Two arches, front and rear, make up a drone's landing gear. They are the only suspension it has. 4,000 a year, with one part for both places and the rear one turned round.

Datum: the floor, on the centre line, in mm.
- The frame's flat underside is at 104. Two M3 screws come down through it at ±13, reach 6 below it, and must stand repeated removal.
- Skids: 8 mm tubes running fore and aft at ±105, 6.3 up. They can be slid by hand, but must not drift.
- Payload rods: 8 mm, at ±29, snapped in by hand, with at least 65 free beneath. They carry 1.5 kg over both arches.
- Each foot takes 37 N upward in a landing.
- Damp air makes some plastics swell.
- The mould may have two slides at most.

Legs that flex and clips that snap need a tough, yielding plastic, so the arch is moulded in unfilled PA6. It is 11 mm wide and parted at mid width. One slide forms the flat top seat and the seats of two 6 mm brass inserts, which take repeated screwing.

The crown is an I-section, 16 mm deep with a 2 mm web. Each leg has two windows, which leave slender chords that can bend.

All clips have a 7.5 mm throat for the 8 mm tubes. The feet are moulded at 7.8 mm on one side and 7.9 mm on the other, never larger, so they still grip once the nylon has swollen. With one arch turned round, each skid gets one firm and one light clip. Lead-ins let a skid enter endwise. The rod hooks sit 80.5 mm up and leave 74 mm free below.

The part in build123d (millimetres):

```python
"""Landing arch. Lies flat: x across the frame, y upward from the floor, parted at z = 0."""

import math
from build123d import *

GEAR_H = 104
INSERT_D = 4
GEAR_INSERT_L = 6
DRAFT = 1
EDGE_BREAK = 0.3
OVERLAP = 1  # how far one moulded feature runs into the next
CORNER = 1  # default corner radius of a slot
GEAR_SCREW_X = 13
ARCH_W, ARCH_EDGE = 11, 0.4
SKID_X = 105
SKID_D = 8
CLIP_R, CLIP_THROAT, CLIP_LAND = 6.3, 7.5, 0.6
CLIP_RAMP, CLIP_RAMP_L = 15, 1.5  # lead-in from each face, for a tube that is pushed in endwise
CLIP_GRIP, GUIDE_GRIP = 0.2, 0.1
HEEL_ANGLE, TOE_ANGLE, CLIP_LIPS = 14, 233, ((-5.5, 7.5), (-5.5, -5.5))
LEG_OUTER_R, LEG_INNER_R = 190, 118
CROWN_END, KNEE, HIP = (41.5, GEAR_H), (74.5, 80, 3), (38, 84.5, 4)
ANKLE, INSTEP, UPPER_JAW = (102.5, 24, 10), (103.5, 19.5, 3), (100, 13.5)
HOOK_X, HOOK_Z, HOOK_R, HOOK_TILT = 29, 80.5, 6.5, 20  # clips for 8 mm payload rails
HOOK_ANGLES, HOOK_ROOT_X, HOOK_LIPS = (135, 270, -30), 23, ((-6, 4.5), (-6, -4.5))
CROWN_UNDER, CROWN_FLANGE, CROWN_BAY_HALF, BAY_CORNER = 88, 3, 27.5, 0.5
BAY_ROOF, BAY_FLOOR = GEAR_H - CROWN_FLANGE, CROWN_UNDER + CROWN_FLANGE
THIGH_WINDOW = [(30.5, BAY_ROOF, 1), (30.5, 90, 1), (54, 80.5, 100), (73, 67, 3), (77.5, 72, 3), (73, 78, 6), (41, BAY_ROOF, 3)]
SHIN_WINDOW = [(75, 64.5, 2.5), (84.5, 55.5, 60), (92.5, 44.5, 1), (94.5, 46, 1), (79.5, 69, 2.5)]
WEB_END, WEB_BLEND = 48, 4  # the web in each thigh window runs out into both chords with a radius
THIGH_WEB = [(29, 102, 0), (29, 89, 0), (WEB_END, 80.5, 0), (WEB_END, 97.5, 0), (41.5, 102, 0)]
WEB_T, GEAR_BOSS_D = 2, 8
GEAR_SEAT_L, GEAR_CORE_D, GEAR_CORE_L = GEAR_INSERT_L + 1, 3.4, 12  # the insert's seat, and the core under it
FOOT_POCKET = [(102.5, 12.5, 0.8), (108, 12.5, 0.8), (105.5, 20, 0.7)]  # cores out the lump over each clip
HIP_POCKET = [(27.5, 88.5, 0.5), (33, 85.5, 3), (35, 82.5, 0.6), (37.5, 85.5, 0.6), (30.5, 88.5, 2)]  # cores out the root of each rail hook
HANGING = (Align.CENTER, Align.CENTER, Align.MAX)


def outline(corners):
    """A face through corners (x, y, radius), each rounded by its radius."""
    points = [Vector(x, y) for x, y, _ in corners]
    if sum(a.cross(b).Z for a, b in zip(points, points[1:] + points[:1])) < 0:
        return outline(corners[::-1])
    edges, ends = [], []
    for k, (_, _, radius) in enumerate(corners):
        here = points[k]
        back, on = (points[k - 1] - here).normalized(), (points[(k + 1) % len(points)] - here).normalized()
        half = math.radians(back.get_angle(on)) / 2
        run = radius / math.tan(half)
        ends.append((here + back * run, here + on * run))
        if radius:
            crest = here + (back + on).normalized() * (radius / math.sin(half) - radius)
            edges.append(Edge.make_three_point_arc(ends[k][0], crest, ends[k][1]))
    edges += [Edge.make_line(a[1], b[0]) for a, b in zip(ends, ends[1:] + ends[:1])]
    return Face(Wire(edges))


def flipped(corners, sx=-1, sy=1):
    return [(sx * x, sy * y, r) for x, y, r in corners]


def slot(x, y, width, length, radius=CORNER):
    return [(x + a * width / 2, y + b * length / 2, radius) for a, b in ((-1, -1), (1, -1), (1, 1), (-1, 1))]


def pair(x, y):
    return [(-x, y), (x, y)]


def core(face, top, depth):
    """What a mould's core leaves: widest at z = top, drawn in toward its floor."""
    return Solid.extrude_taper(face, (0, 0, depth), DRAFT).mirror(Plane.XY.offset(top / 2))


def arch_outline():
    """Crown, legs, feet and rail hooks, before the clips are opened. The thighs run on past the crown's seat."""
    heel, toe = (Vector(SKID_X, CLIP_R) + Vector(CLIP_R, 0).rotate(Axis.Z, a) for a in (HEEL_ANGLE, TOE_ANGLE))
    hook = [Vector(HOOK_X, HOOK_Z) + Vector(HOOK_R, 0).rotate(Axis.Z, a) for a in HOOK_ANGLES]
    bends = (HIP, ANKLE, INSTEP, KNEE)
    hip, ankle, instep, knee = (bend[:2] for bend in bends)
    crest = Vector(CROWN_END) + (Vector(CROWN_END) - Vector(knee)).normalized() * 2 * OVERLAP
    with BuildLine() as side:
        Polyline((0, CROWN_UNDER), (HOOK_ROOT_X, CROWN_UNDER), hook[0])
        ThreePointArc(*hook)
        Line(hook[2], hip)
        RadiusArc(hip, ankle, LEG_INNER_R)
        Polyline(ankle, instep, UPPER_JAW, toe)
        ThreePointArc(toe, (SKID_X, 0), heel)
        RadiusArc(heel, knee, -LEG_OUTER_R)
        Polyline(knee, crest, (0, crest.Y))
        mirror(about=Plane.YZ)
    with BuildSketch() as profile:
        make_face(side.edges())
        for x, y, radius in bends:
            fillet([profile.vertices().sort_by_distance(p)[0] for p in pair(x, y)], radius)
    return profile.face()


def clip_opening(lips, grip=CLIP_GRIP):
    """Seat of an 8 mm tube with its throat toward -x; lips: where the two lead-ins run to."""
    throat = -math.sqrt((SKID_D - grip) ** 2 - CLIP_THROAT ** 2) / 2 - CLIP_LAND
    (ux, uy), (lx, ly) = lips
    with BuildSketch() as opening:
        Circle((SKID_D - grip) / 2)
        Polygon((0, CLIP_THROAT / 2), (throat, CLIP_THROAT / 2), (ux, uy), (-SKID_D, uy), (-SKID_D, ly), (lx, ly),
                (throat, -CLIP_THROAT / 2), (0, -CLIP_THROAT / 2), align=None)
    return opening.face()


def arch_core_pins():
    """The rooms for the two inserts, down from the crown's seat."""
    seat, tip = INSERT_D / 2, GEAR_CORE_D / 2
    with BuildPart() as pin:
        with BuildSketch():
            Polygon((0, 0), (0, -GEAR_CORE_L), (tip - GEAR_CORE_L * math.tan(math.radians(DRAFT)), -GEAR_CORE_L), (tip, -GEAR_SEAT_L), (seat, -GEAR_SEAT_L),
                    (seat, -EDGE_BREAK), (seat + EDGE_BREAK, 0), align=None)
        revolve(axis=Axis.Y)
    return [Pos(x, y) * pin.part for x, y in pair(GEAR_SCREW_X, GEAR_H)]


half, bay_h = ARCH_W / 2, BAY_ROOF - BAY_FLOOR
bay = slot(0, BAY_FLOOR + bay_h / 2, 2 * CROWN_BAY_HALF, bay_h, BAY_CORNER)
clips = [(SKID_X, CLIP_R, GUIDE_GRIP), (-SKID_X, CLIP_R, CLIP_GRIP), *[(x, y, CLIP_GRIP) for x, y in pair(HOOK_X, HOOK_Z)]]
with BuildPart() as arch:
    extrude(arch_outline(), half, dir=(0, 0, 1), taper=DRAFT)
    fillet(arch.faces().sort_by(Axis.Z)[-1].edges(), ARCH_EDGE)
    # the seat on the bottom plate is flat across the whole width, with no draft
    split(bisect_by=Plane.ZX.offset(GEAR_H), keep=Keep.BOTTOM)
    # the crown is an I-beam; the legs have two windows each
    webbed = [bay] + [c for p in (HIP_POCKET, FOOT_POCKET) for c in (p, flipped(p))]
    add([core(outline(c), half, half - WEB_T / 2) for c in webbed], mode=Mode.SUBTRACT)
    add([core(outline(c), half, half) for w in (THIGH_WINDOW, SHIN_WINDOW) for c in (w, flipped(w))], mode=Mode.SUBTRACT)
    with BuildSketch():
        add([outline(THIGH_WEB), outline(flipped(THIGH_WEB))])
    extrude(amount=WEB_T / 2)
    fillet(arch.edges().filter_by(lambda e: math.isclose(abs(e.center().X), WEB_END) and 0 < e.center().Z < WEB_T / 3), WEB_BLEND)
    # the clips run straight through
    with BuildSketch():
        light, firm = (Pos(SKID_X, CLIP_R) * clip_opening(CLIP_LIPS, grip) for grip in (GUIDE_GRIP, CLIP_GRIP))
        hook = Pos(HOOK_X, HOOK_Z) * Rot(Z=-HOOK_TILT) * clip_opening(HOOK_LIPS)
        add([light, hook, firm.mirror(Plane.YZ), hook.mirror(Plane.YZ)])
    extrude(amount=ARCH_W, both=True, mode=Mode.SUBTRACT)
    flare = CLIP_RAMP_L * math.tan(math.radians(CLIP_RAMP))
    for x, y, grip in clips:
        seat = (SKID_D - grip) / 2
        with Locations((x, y, half)):
            Cone(seat - flare, seat + flare, 2 * CLIP_RAMP_L, align=HANGING, mode=Mode.SUBTRACT)
    mirror(about=Plane.XY)
    # bosses of the two inserts
    with BuildSketch(Plane.ZX.offset(BAY_FLOOR - OVERLAP)), Locations((0, -GEAR_SCREW_X), (0, GEAR_SCREW_X)):
        Circle(GEAR_BOSS_D / 2)
    extrude(amount=bay_h + 2 * OVERLAP)
    add(arch_core_pins(), mode=Mode.SUBTRACT)

result = arch.part
```
